For the right wing outboard of its rotor arms we need a light filling that keeps two thin skins in shape. It runs from 338 to 1,095 mm outside the wing root. The chord shrinks over that length from 261 to 115 mm and the thickness from 32 to 12. The skins are 0.95 mm ASA and see up to 8 MPa of compression at 4 g, plus about 7 from the sun.

Positions are x outward from the root and y aft from the nose. A 16 mm spar tube runs from y = 545 to x = 652, y = 579; a 12 mm one continues to x = 980, y = 616. Their common axis falls from 5.4 to 3.4 mm above the chord plane. The aileron's hinge line runs from (438, 666) to (971, 709), with hinge parts reaching about 11 mm ahead of it. A servo frame of 50 x 54 mm sits at about (575, 624), and a 2.5 mm lead reaches it from inboard by way of (338, 560), (372, 561), (455, 609) and (531, 621), there 6.5, 6, 3 and 1 mm above the chord plane. Spar and lead are in place before the filling. Production is 200 aircraft a year.

15 MPa in a 0.95 mm skin sets the spacing. With about 24 mm between supports the skin buckles near 5 × 2,200 × (0.95/24)² = 17 MPa, so I space the foam webs at 29 mm and make them about 5 mm thick. They run along the spar on both sides of it.

The piece is rigid foam from a shut mould. Five cross ties and two closed ends hold the long webs together, and one tie lies at each end of the aileron. The cells open upward with 1° of draft.

The rear edge steps forward along the aileron to clear the hinge parts. Elsewhere it stops 27 mm ahead of the trailing edge, where the wing gets too thin for foam.

The spar groove is open below and narrows near x = 653, where the thinner tube takes over. The servo's place is cut right through, 1 mm larger than its frame on every side.

The part in CadQuery (millimetres):

```python
"""Right outer core. It is drawn with x outward from the root and mirrored at the end, so outward is -x in the result. z points up from the chord plane."""

import math
import cadquery as cq

SIDES = (1, -1)  # upper, lower
FAR = 1500
WING_WALL = 0.95
BOND = 0.2  # glue line between a skin and what is bonded into it
WING = ((0, 410, 698, 36, 7, 0.4), (320, 441, 703, 32, 6.4, 0.4), (585, 476, 713, 28, 5.6, 0.4), (765, 505, 723, 25, 5, 0.4),
        (885, 537, 731, 22, 4.4, 0.4), (985, 573, 739, 18, 3.4, 0.4), (1050, 602, 745, 15, 2.6, 0.4),
        (1095, 636, 751, 12, 1.6, 0.4), (1122, 678, 755, 8, 0.7, 0.4), (1134, 735, 758, 4, 0, 0.4))
ROOT_X, WING_Z, DROOP = 115, 206, 1.5
GROUND = 0.1
SPAR_ROOT, SPAR_TIP = cq.Vector(1, 507, 6.4), cq.Vector(980, 616, 3.4)
SPAR_D = 16
TIP_SPAR_D = 12
CORE_WEB, CORE_PITCH, CORE_NOSE, CORE_TRAIL, CORE_DRAFT, CORE_DEEPEST = 5, 29, 9, 27, 1, 14
OUTER_TIES, CORE_END = (425, 528, 654, 815, 982), 1095
CORE_NOTCH = (OUTER_TIES[0] + CORE_WEB, OUTER_TIES[-1])
CARRIER_W = 33
ARM_RIB_T = 2
ARM_X = 435
AILERON_IN, AILERON_OUT = cq.Vector(438, 666, 2.7), cq.Vector(971, 709, 1.6)  # the hinge line in the wing
AILERON_HORN = 150
RAIL_Y = -9.8
SERVO_X = (-36, -4)
SERVO_LEAD_Y, SERVO_PLUG = -8, 2.5  # how far the plug stands out
SERVO_COVER = ((-39, 5), (-32, 16))
SERVO_DEPTH = 6.4
PUSHROD = 45


def row(rows, x):
    """The row at x, on curves that pass through the given rows and never overshoot them."""
    k = max(min(sum(r[0] <= x for r in rows), len(rows) - 1) - 1, 0)
    rate = lambda i: [(b - a) / (rows[i + 1][0] - rows[i][0]) for a, b in zip(rows[i], rows[i + 1])]
    lean = lambda i: rate(0) if i == 0 else rate(i - 1) if i == len(rows) - 1 else [2 * p * q / (p + q) if p * q > 0 else 0 for p, q in zip(rate(i - 1), rate(i))]
    h = rows[k + 1][0] - rows[k][0]
    t = (x - rows[k][0]) / h
    return [(1 + 2 * t) * (1 - t) ** 2 * a + t * (1 - t) ** 2 * h * p + t * t * (3 - 2 * t) * b + t * t * (t - 1) * h * q
            for a, b, p, q in zip(rows[k], rows[k + 1], lean(k), lean(k + 1))]


def stations(rows, start, end, count):
    """Places for a loft's sections: count to each pair of rows, the same for every length that is cut from them."""
    spots = [(p[0] + (q[0] - p[0]) * k / count, 0.4 * (q[0] - p[0]) / count) for p, q in zip(rows, rows[1:]) for k in range(count)]
    inner = [y for y, room in spots if start + room < y < end - room]
    return [start, *(inner if len(inner) > 1 else [start + (end - start) * k / 3 for k in (1, 2)]), end]


def ball(rows, x, radius):
    """Slices of a ball that rolls under the skin at station x, each with the row that it lies in."""
    return [(row(rows, x + radius * math.sin(a)), radius * math.cos(a)) for a in (k * math.pi / 16 for k in range(-8, 9))]


def foil_height(rows, x, y, side, inset=0.0):
    """How far the upper (1) or lower (-1) surface lies from the chord plane, inset under the skin: a NACA four-digit section."""
    def outside(at, _, lead, trail, thick, camber, edge):
        u = max((at - lead) / (trail - lead), 0)
        return thick * (1.4845 * u ** 0.5 - 0.63 * u - 1.758 * u ** 2 + 1.4215 * u ** 3 - 0.518 * u ** 4) + side * camber * 4 * u * (1 - u) * (1.3 - 0.6 * u) + edge * u

    if not inset:
        return outside(y, *row(rows, x))
    return min(outside(y - r * math.sin(a), *section) - r * math.cos(a) for section, r in ball(rows, x, inset) for a in (k * math.pi / 32 for k in range(-6, 17)))


def foil_span(rows, x, inset, least):
    """The section's front and rear end, inset under the skin; it ends where it is as thick as least."""
    trail = row(rows, x)[2] - inset
    lead = max(section[1] + r for section, r in ball(rows, x, inset))
    low = (lead + trail) / 2
    for _ in range(20):
        y = (low + trail) / 2
        low, trail = (y, trail) if foil_height(rows, x, y, 1, inset) + foil_height(rows, x, y, -1, inset) > least else (low, y)
    return lead, trail


def foil_curve(rows, x, side, inset, lead, trail):
    spots = [lead + (trail - lead) * (k / 12) ** 2 for k in range(1, 13)]
    points = [cq.Vector(x, lead, 0)] + [cq.Vector(x, y, side * foil_height(rows, x, y, side, inset)) for y in spots]
    return cq.Edge.makeSpline(points, parameters=list(range(13)))


def foil_section(rows, x, inset):
    lead, trail = foil_span(rows, x, inset, 0.6)
    upper, lower = (foil_curve(rows, x, s, inset, lead, trail) for s in SIDES)
    a, b = upper.endPoint(), lower.endPoint()
    middle = cq.Vector(x, (a.y + b.y) / 2 + 0.3 * (a.z - b.z), (a.z + b.z) / 2)
    return cq.Wire.assembleEdges([upper, cq.Edge.makeThreePointArc(a, middle, b), lower])


def foil(rows, start, end, inset):
    """A wing from station start to end."""
    return cq.Workplane(obj=cq.Solid.makeLoft([foil_section(rows, x, inset) for x in stations(rows, start, end, 5)]))


def point(place, x=0.0, y=0.0, z=0.0):
    return cq.Vector(*(place * cq.Location(cq.Vector(x, y, z))).toTuple()[0])


WING_AT = cq.Location(cq.Vector(ROOT_X + 0.6, 0, WING_Z), cq.Vector(0, 1, 0), DROOP)
IN_WING = WING_AT.inverse
AILERON_AXIS = (AILERON_OUT - AILERON_IN).normalized()
AILERON_HINGE = cq.Location(cq.Plane(AILERON_IN, AILERON_AXIS, cq.Vector(0, 0, 1) - AILERON_AXIS * AILERON_AXIS.z))


def flap_surface(x, y, side):
    """The height of the aerofoil's surface in the hinge's axes."""
    p = point(AILERON_HINGE, x, y)
    return side * foil_height(WING, p.x, p.y, side) - p.z


def servo_seat():
    """The servo's place in the hinge's axes: its cover lies flush, and its output a pushrod's length from the hinge."""
    x, y = AILERON_HORN + sum(SERVO_COVER[0]) / 2, sum(SERVO_COVER[1]) / 2 - PUSHROD
    tilt = math.atan((flap_surface(x, y + 20, -1) - flap_surface(x, y - 20, -1)) / 40)
    z = flap_surface(x, y, -1) + SERVO_DEPTH - sum(SERVO_COVER[1]) / 2 * math.tan(tilt)
    return cq.Location(cq.Vector(AILERON_HORN, -math.sqrt(PUSHROD ** 2 - z ** 2), z), cq.Vector(1, 0, 0), math.degrees(tilt))


def laid_flat(place):
    origin = point(place)
    along = point(place, 1) - origin
    return cq.Plane((origin.x, origin.y, 0), (along.x, along.y, 0), (0, 0, 1))


CARRIER_X = point(IN_WING, ARM_X, 0, WING_Z - 7).x
OUTER_CORE = (CARRIER_X + CARRIER_W / 2 + BOND / 2 + ARM_RIB_T + BOND, CORE_END)
AILERON_SERVO_AT = AILERON_HINGE * servo_seat()
SERVO_WAY = [cq.Vector(300, 559, 7), cq.Vector(372, 561, 6), cq.Vector(455, 609, 3),
             *[point(AILERON_SERVO_AT, SERVO_X[0] - x, SERVO_LEAD_Y) for x in (25, SERVO_PLUG)]]


def spar_point(x):
    return SPAR_ROOT + (SPAR_TIP - SPAR_ROOT) * ((x - SPAR_ROOT.x) / (SPAR_TIP.x - SPAR_ROOT.x))


def core_trail(x):
    """Where a core ends: at the tails of the aileron's hinge lugs, or where the wing grows too thin for it."""
    rail = AILERON_IN.y + (x - AILERON_IN.x) * AILERON_AXIS.y / AILERON_AXIS.x + (RAIL_Y - 1) / AILERON_AXIS.x - BOND
    return rail if CORE_NOTCH[0] < x < CORE_NOTCH[1] else row(WING, x)[2] - CORE_TRAIL


def flanks(y, gap, web):
    """The two webs that have such a gap between them."""
    return [y - (gap + web) / 2, y + (gap + web) / 2]


def cells(bays, webs, web, nose):
    """The hollows, in plan, between the spanwise webs of each bay. webs gives their y at any x."""
    sketch = cq.Sketch()
    for start, end in bays:
        spots = [start + (end - start) * k / 16 for k in range(17)]
        edges = [(x, row(WING, x)[1] + nose, [0, *sorted(webs(x)), FAR], core_trail(x) - web) for x in spots]
        for k in range(len(edges[0][2]) - 1):
            lane = [(x, max(ys[k] + web / 2, lead), min(ys[k + 1] - web / 2, trail)) for x, lead, ys, trail in edges]
            lane = [(x, front, rear) for x, front, rear in lane if rear - front > 6.5]
            if len(lane) > 2:
                (x0, front0, rear0), (x1, front1, rear1) = lane[0], lane[-1]
                sketch = sketch.polygon([(x0, front0), (x1, front1), (x1, rear1), (x0, rear0), (x0, front0)])
    return sketch.vertices().fillet(web / 2).reset()


def core_blank(start, end):
    """What fills the wing from start to end, back to the core's rear edge."""
    steps = [x + side for x in CORE_NOTCH if start < x < end for side in (-0.5, 0.5)]
    outline = [(start - 1, 0), (end + 1, 0), *[(x, core_trail(x)) for x in (end + 1, *steps[::-1], start - 1)]]
    plan = cq.Workplane("XY").polyline(outline).close().extrude(30, both=True)
    return foil(WING, start, end, WING_WALL + BOND).intersect(plan)


def groove(start, end, d):
    """Room for a tube or for leads, open downward so that a core is laid over them."""
    along = end - start
    plane = cq.Plane(start, cq.Vector(0, 0, 1).cross(along), along)
    return cq.Workplane(plane).center(0, -15).slot2D(30 + d, d, 90).extrude(along.Length)


def lead_grooves(corners, d):
    return [groove(a - (b - a).normalized() * 2, b + (b - a).normalized() * 2, d + 0.2 * k) for k, (a, b) in enumerate(zip(corners, corners[1:]))]


def outer_grooves():
    step = OUTER_TIES[2] - 0.5
    (x0, x1), (y0, y1) = [(low - 4, high + 4) for low, high in SERVO_COVER]
    servo_room = (
        cq.Workplane(laid_flat(AILERON_SERVO_AT))
        .center((x0 + x1) / 2, (y0 + y1) / 2)
        .rect(x1 - x0, y1 - y0)
        .extrude(30, both=True)
    )
    return [groove(spar_point(CARRIER_X), spar_point(step), SPAR_D + 2 * BOND),
            groove(spar_point(step - 5), spar_point(SPAR_TIP.x + 1), TIP_SPAR_D - GROUND + 2 * BOND),
            *lead_grooves(SERVO_WAY, 4), servo_room]


def core_hollows(ties, webs):
    """The cells between the webs. The mould's upper half forms them, so they widen upward."""
    plan = cells([(a + CORE_WEB + 0.2, b - 0.2) for a, b in zip(ties, ties[1:])], webs, CORE_WEB + 0.4, CORE_NOSE)
    return cq.Workplane("XY", origin=(0, 0, -CORE_DEEPEST)).placeSketch(plan).extrude(3 * CORE_DEEPEST, taper=-CORE_DRAFT)


def wing_core(start, end, hollows, grooves):
    """A lattice of rigid foam, bonded to both skins and the spar."""
    core = (
        cq.Workplane("XY", origin=((start + end) / 2, 0, CORE_DEEPEST / 2))
        .box(end - start + 2, 2 * FAR, 3 * CORE_DEEPEST - 2)
        .cut(hollows)
    )
    for room in grooves:
        core = core.cut(room)
    return core.intersect(core_blank(start, end))


def outer_hollows():
    def webs(x):
        front, rear = flanks(spar_point(x).y, (SPAR_D if x <= OUTER_TIES[2] else TIP_SPAR_D) - 2, CORE_WEB)
        return [y + side * k * CORE_PITCH for y, side in ((front, -1), (rear, 1)) for k in range(5)]

    return core_hollows((OUTER_CORE[0], *OUTER_TIES, CORE_END - CORE_WEB), webs)


def make_left_outer_core():
    return wing_core(*OUTER_CORE, outer_hollows(), outer_grooves())


result = make_left_outer_core().mirror("YZ")
```
